Requirements for the plate that closes a quadcopter's arm clamp from above and carries its electronics. Datum: stack centre, nose towards -y, mm.

- Arms bear on its underside. Their outer M3 screws arrive from below at (±24.28, -17.66) and (±21.06, 19.61), into knurled press nuts for 4.22 to 4.3 holes.
- Four more screws, on a 30.5 square, run in low-head nuts for the same hole: head 5.56 across and 1 high, shank 1.4. These may stand 0.2 proud at most, as boards sit above.
- M3 holes: 20 square at the datum, and 20 square about (0, 52).
- M3 standoffs at (±15, 29.4) and (±16, 75.4).
- A soft antenna piece slides over the tail from behind.
- Cable ties hold leads beside the stack and at the tail.
- Each rear arm lifts the plate's edge with 71 N at full thrust, 200 N in a knock.

Yearly need: 5,000.

Threads cut in thin laminate would be weak, so the plate only holds steel nuts. They go in from above, and the screws pull their heads onto the sheet.

I use 2.5 mm phenolic laminate, routed. At the 30.5 mm pattern each 4.25 mm hole gets a counterbore 5.8 mm wide and 0.9 mm deep. The 1 mm head then stands 0.1 mm proud, and 1.6 mm of sheet remains for the 1.4 mm shank. The outer holes stay plain and sharp for the knurl.

The edge runs about 5.5 mm outside the rear arm screws. Full thrust gives 71 x 5.5 / ((16 - 4.25) x 2.5²/6) = 32 MPa there. The 200 N knock gives about 90 MPa, close to the sheet's limit, and is a known weak spot.

Behind the arms the plate narrows to about 34 mm, with four windows to save mass. It widens again round the rear standoffs. Four slots 1.6 mm wide take the ties.

The model, in CadQuery:

```python
"""Upper plate. The upper jaw of the arm clamp, and the floor of the centre and rear bays."""

import math
import cadquery as cq

MAIN_T = 2.5
M3_CLEAR = 3.2
DIAGONAL = 240
FRONT_MOTOR_Y, REAR_MOTOR_Y = -48, 86.5
MOTOR_X = math.sqrt(DIAGONAL**2 - (REAR_MOTOR_Y - FRONT_MOTOR_Y) ** 2) / 2
FRONT_ARM = (FRONT_MOTOR_Y, -22, 81)
REAR_ARM = (REAR_MOTOR_Y, 40.5, 103)
MID_POST = (15, 29.4)
TAIL_POST = (16, 75.4)
STACK_PATTERNS = (30.5, 20)
VTX_PATTERN, VTX_Y = 20, 52
NUT_HOLE = 4.25  # the catalogue asks for 4.22 to 4.3
STACK_NUT_SEAT_D, STACK_NUT_SEAT_DEPTH = 5.8, 0.9
UPPER_OUTLINE = [(0, -16.3, 8), (26, -26.8, 6), (31, -16, 6), (21.3, -3, 14), (22, 8, 20), (27.3, 20.8, 2.5), (17.1, 32.5, 25), (17.1, 66, 5),
                 (19.1, 69.5, 3), (19.1, 78.6, 3.1), (10, 78.6, 1.5), (8, 81.3, 1.5), (4, 81.3, 1.5), (0, 75.8, 2.6)]
UPPER_MID_WINDOWS = [[(0, 24.4, 1.5), (5.6, 28.3, 1.2), (4.2, 31.8, 1.2), (0, 33.2, 2)], [(0, 48.5, 1.5), (8.6, 67, 1.5), (0, 72, 3)]]
UPPER_SIDE_WINDOWS = [[(3.4, 42.8, 1.2), (12.2, 48.3, 1.2), (12.2, 60, 1.2)]]
TIE_SLOT_W = 1.6
UPPER_TIE_SLOTS = [(20.2, -6.3, 3.6, -40), (6, 77, 4, 0)]  # x, y, length, angle
SIDES = (1, -1)


def whole(half):
    """The corners of a symmetric outline, from its half."""
    return half + mirrored([c for c in half if c[0]])


def mirrored(corners):
    return [(-x, y, r) for x, y, r in reversed(corners)]


def rounded(corners):
    """A closed wire through the corners, each rounded by its radius."""
    arcs = []
    for i, (x, y, r) in enumerate(corners):
        corner = cq.Vector(x, y)
        back = (cq.Vector(*corners[i - 1][:2]) - corner).normalized()
        ahead = (cq.Vector(*corners[(i + 1) % len(corners)][:2]) - corner).normalized()
        half_angle = back.getAngle(ahead) / 2
        setback = r / math.tan(half_angle)
        middle = corner + (back + ahead).normalized() * (r / math.sin(half_angle) - r)
        arcs.append([(p.x, p.y) for p in (corner + back * setback, middle, corner + ahead * setback)])

    start, middle, end = arcs[0]
    wire = cq.Workplane("XY").moveTo(*start).threePointArc(middle, end)
    for start, middle, end in arcs[1:]:
        wire = wire.lineTo(*start).threePointArc(middle, end)
    return wire.close()


def pair(x, y):
    return [(side * x, y) for side in SIDES]


def on_arm(arm, side, x):
    """A point on the arm's centre line, in the plan: x is measured outward from the rotor axis."""
    motor_y, sweep, _ = arm
    angle = math.radians(sweep)
    return side * (MOTOR_X + x * math.cos(angle)), motor_y + x * math.sin(angle)


ARMS = [(arm, side) for arm in (FRONT_ARM, REAR_ARM) for side in SIDES]
CLAMP_SCREWS = [on_arm(arm, side, -arm[2]) for arm, side in ARMS]
STACK_SCREWS = [(side * STACK_PATTERNS[0] / 2, math.copysign(STACK_PATTERNS[0] / 2, arm[1])) for arm, side in ARMS]
SMALL_STACK_HOLES = [hole for end in SIDES for hole in pair(STACK_PATTERNS[1] / 2, end * STACK_PATTERNS[1] / 2)]
VTX_HOLES = [hole for end in SIDES for hole in pair(VTX_PATTERN / 2, VTX_Y + end * VTX_PATTERN / 2)]
SHORT_POSTS = pair(*MID_POST) + pair(*TAIL_POST)


def windows(middle, sides, tie_slots=()):
    """A plate's windows: those on the centre line, those in pairs, and the slots for cable ties."""
    cutters = [rounded(whole(half)) for half in middle]
    for corners in sides:
        cutters += [rounded(corners), rounded(mirrored(corners))]
    for x, y, length, angle in tie_slots:
        for side in SIDES:
            cutters.append(cq.Workplane("XY").center(side * x, y).slot2D(length, TIE_SLOT_W, side * angle))
    return [cutter.extrude(MAIN_T) for cutter in cutters]


part = rounded(whole(UPPER_OUTLINE)).extrude(MAIN_T)
for window in windows(UPPER_MID_WINDOWS, UPPER_SIDE_WINDOWS, UPPER_TIE_SLOTS):
    part = part.cut(window)

result = (
    part.faces(">Z").workplane(origin=(0, 0, MAIN_T))
    .pushPoints(SHORT_POSTS + SMALL_STACK_HOLES + VTX_HOLES)
    .hole(M3_CLEAR)
    .pushPoints(STACK_SCREWS)
    .cboreHole(NUT_HOLE, STACK_NUT_SEAT_D, STACK_NUT_SEAT_DEPTH)  # seats for the stack nuts
    .pushPoints(CLAMP_SCREWS)
    .hole(NUT_HOLE)  # left sharp, for the press nut's knurl and flange
)
```
